Fruit thinning scissors have two grips of one outline, one turned over about the y axis. This one also carries the rear of a ruler. All positions are from the pivot axis, in mm, with the blade's riding face at z = 0 and the point toward +y.

Needs:
- Hold a steel tang lying from z = −0.1 to 1.8. Its corners (x, y), all rounded, are (2.2, −28.2), (3.4, −29.5), (4.5, −59), (4.5, −99.5), (11, −106), (13.3, −103.7), (9.5, −100), (9.5, −53), (14, −47), (10.2, −41), (10.2, −22). Both long sides have notches 0.9 deep and 6 long at y = −62 and −82.
- Finger opening at least 48 × 19, centred near y = −76.
- Stop against the other grip at x = 0, y = −42, under 182 N. Beside the fingers, stay 1.25 clear of x = 0.
- Marks at y = −35, −55 and −85 on the −z face.
- Finger force up to 100 N; sap and daily rinsing.
- 60,000 a year.

ABS is injection moulded over the tang, so the plastic fills the notches and locks there. The mould parts at z = 0 and the walls have 2° of draft each way.

The shank is 7 mm thick, which leaves 1.7 mm of plastic over one face of the steel and 3.4 mm over the other. Closing pushes on this shank, so the loop's rim can thin to 5.8 mm. The opening measures 54.6 × 23.5 mm, with its edges rounded 2.2 mm for the fingers.

The stop is a pad 9 mm long and about 1.45 mm high. Its 35 mm crown puts the contact at y = −42, where the tang lies 2.4 mm behind the shank's side. A hollow ahead of the loop takes the forefinger. Pits at y = −95, 1.7 mm across at the steel, are left by the pins that hold the tang against the melt. The marks are 0.2 mm deep and open along the mould's pull.

The part in CadQuery (millimetres):

```python
"""Left handle."""

from math import cos, radians, tan
import cadquery as cq

STRIP = 1.9
FACE_STOCK = 0.1  # the riding face is ground from the tip to the neck
BLADE_T = STRIP - FACE_STOCK
TIP_Y = 45
EDGE_AT_PIVOT, EDGE_LEAN = 4.2, 4.6
TANG_X, TANG_W, ROOT_IN, ROOT_X = 7, 5, 2.2, 10.2  # the tang widens toward the neck
NOTCH_Y, NOTCH_L, NOTCH_D = (-62, -82), 6, 1  # key the plastic to the tang


def edge_x(y):
    return EDGE_AT_PIVOT - y * tan(radians(EDGE_LEAN))


def notches(side):
    x = TANG_X + side * TANG_W / 2
    return [corner for y in NOTCH_Y[::-side] for corner in
            ((x, y - side * NOTCH_L / 2, 2), (x - side * NOTCH_D, y, 2), (x, y + side * NOTCH_L / 2, 2))]


TANG_IN, TANG_OUT = TANG_X - TANG_W / 2, TANG_X + TANG_W / 2
POINT = [(edge_x(TIP_Y), TIP_Y, 0.3), (-0.2, TIP_Y, 0.3), (-1.3, 42.5, 10)]
BACK = [(-5, -7.8, 3), (ROOT_IN, -14.8, 16), (ROOT_IN, -28.2, 1), (3.4, -29.5, 2)]  # its last corner lies inside the handle
TOE = [(TANG_IN, -99.5, 4), (11, -106, 1.5), (13.3, -103.7, 1.5), (TANG_OUT, -100, 3)]  # backs the loop's rear root
SPUR = [(TANG_OUT, -53, 3), (14, -47, 2), (ROOT_X, -41, 3)]  # backs the loop's front root
NECK = [(ROOT_X, -22, 1), (edge_x(-16.8), -16.8, 15)]
BLADE = POINT + BACK + notches(-1) + TOE + notches(1) + SPUR + NECK
TICK_W, TICK_DEPTH, TICK_FLANK = 0.5, 0.2, 30
HANDLE_TICKS = [(80, 4.2, 2.4), (100, 4.4, 2.4), (130, 4.6, 2.4)]
HANDLE = [(1.3, -29.2, 1.6), (11.4, -19.2, 1.8), (14.3, -43, 7), (23.5, -44, 6), (30, -38.8, 2.2), (39, -55.5, 75),
          (42, -85.5, 40), (32, -103.5, 40), (20, -114, 10), (8, -106, 30), (2.1, -99, 5)]
LOOP = [(13, -53.5, 9), (24.5, -46, 8), (32.5, -59, 30), (36.5, -76, 40), (31, -95, 35), (21.5, -105, 7), (11, -101, 6), (14.5, -77.5, 145)]
SHANK_T, LOOP_T, DRAFT = 7, 5.8, 2
FALL_FROM, FALL_TO, FALL_R = 9, 17, 25  # across this band the faces fall from the shank to the loop
OUTER_R, LOOP_R = 1.3, 2.2
PAD_Y, PAD_L, PAD_CROWN, PAD_R = -42, 9, 35, 0.4
PAD_T = 4
PIT_Y, PIT_D = -95, 1.7  # left by the mould pins that hold the tang


def outline(sketch, corners, inset=0):
    """Draw a closed outline of (x, y, radius) corners, shifted by inset to the right of its run."""
    for i, (x, y, r) in enumerate(corners):
        corner = cq.Vector(x, y)
        before = cq.Vector(*corners[i - 1][:2])
        after = cq.Vector(*corners[(i + 1) % len(corners)][:2])
        run_in, run_out = (corner - before).normalized(), (after - corner).normalized()
        right_in, right_out = cq.Vector(run_in.y, -run_in.x), cq.Vector(run_out.y, -run_out.x)
        half_turn = run_in.getAngle(run_out) / 2
        setback = r * tan(half_turn)

        start = corner - run_in * setback + right_in * inset
        sketch = sketch.lineTo(start.x, start.y) if i else sketch.moveTo(start.x, start.y)
        if r:
            middle = (corner + (run_out - run_in).normalized() * (r / cos(half_turn) - r)
                      + (right_in + right_out).normalized() * inset)
            end = corner + run_out * setback + right_out * inset
            sketch = sketch.threePointArc((middle.x, middle.y), (end.x, end.y))
    return sketch.close()


def drafted(corners, draft):
    """A clockwise outline raised from z = 0; a positive draft narrows it."""
    height = SHANK_T / 2 + 1
    foot = outline(cq.Workplane("XY"), corners)
    top = outline(cq.Workplane("XY", origin=(0, 0, height)), corners, height * tan(radians(draft)))
    return cq.Workplane(obj=cq.Solid.makeLoft([foot.val(), top.val()], True))


def ticks(rows, z):
    """The grooves of the ruler in the lower face at z."""
    grooves = cq.Workplane("XY", origin=(0, 0, z))
    for distance, x, length in rows:
        groove = (
            cq.Workplane("XY", origin=(x, TIP_Y - distance, z))
            .slot2D(length, TICK_W)
            .extrude(TICK_DEPTH, taper=TICK_FLANK)
        )
        grooves = grooves.add(groove)
    return grooves.combine()


def stop_pad():
    """The upper half of a closing stop; its crown touches the tool's centre line."""
    plan = (
        cq.Sketch()
        .push([(0, PAD_Y)])
        .rect(6, PAD_L)
        .reset()
        .push([(PAD_CROWN, PAD_Y)])
        .circle(PAD_CROWN, mode="i")
        .reset()
        .vertices("<X")
        .fillet(1.5 * PAD_R)
        .reset()
    )
    return (
        cq.Workplane("XY")
        .placeSketch(plan)
        .extrude(PAD_T / 2, taper=DRAFT)
        .faces(">Z")
        .edges()
        .fillet(PAD_R)
    )


def handle_body():
    """The plastic that both handles share; the mould parts at z = 0."""
    fall = outline(
        cq.Workplane("XZ"),
        [(0, SHANK_T / 2, 0), (FALL_FROM, SHANK_T / 2, FALL_R), (FALL_TO, LOOP_T / 2, FALL_R),
         (50, LOOP_T / 2, 0), (50, 10, 0), (0, 10, 0)],
    ).extrude(120)

    # the outer rim is rounded first, then the loop is opened and its rim rounded
    handle = (
        drafted(HANDLE, DRAFT)
        .cut(fall)
        .edges("not |Y")
        .filter(lambda edge: edge.BoundingBox().zmin > 1)
        .fillet(OUTER_R)
    )
    handle = (
        handle.cut(drafted(LOOP, -DRAFT))
        .edges(cq.selectors.BoxSelector((11, -105, 2), (37, -47, 4), boundingbox=True))
        .fillet(LOOP_R)
    )
    handle = handle.union(stop_pad()).mirror("XY", union=True)

    blade = outline(cq.Workplane("XY", origin=(0, 0, -FACE_STOCK)), BLADE).extrude(STRIP)
    handle = handle.cut(blade)
    for side, steel in ((1, BLADE_T), (-1, FACE_STOCK)):
        depth = SHANK_T / 2
        pit = cq.Solid.makeCone(
            PIT_D / 2,
            PIT_D / 2 + depth * tan(radians(DRAFT)),
            depth,
            cq.Vector(TANG_X, PIT_Y, side * steel),
            cq.Vector(0, 0, side),
        )
        handle = handle.cut(cq.Workplane(obj=pit))
    return handle


result = handle_body().cut(ticks(HANDLE_TICKS, -SHANK_T / 2))
```
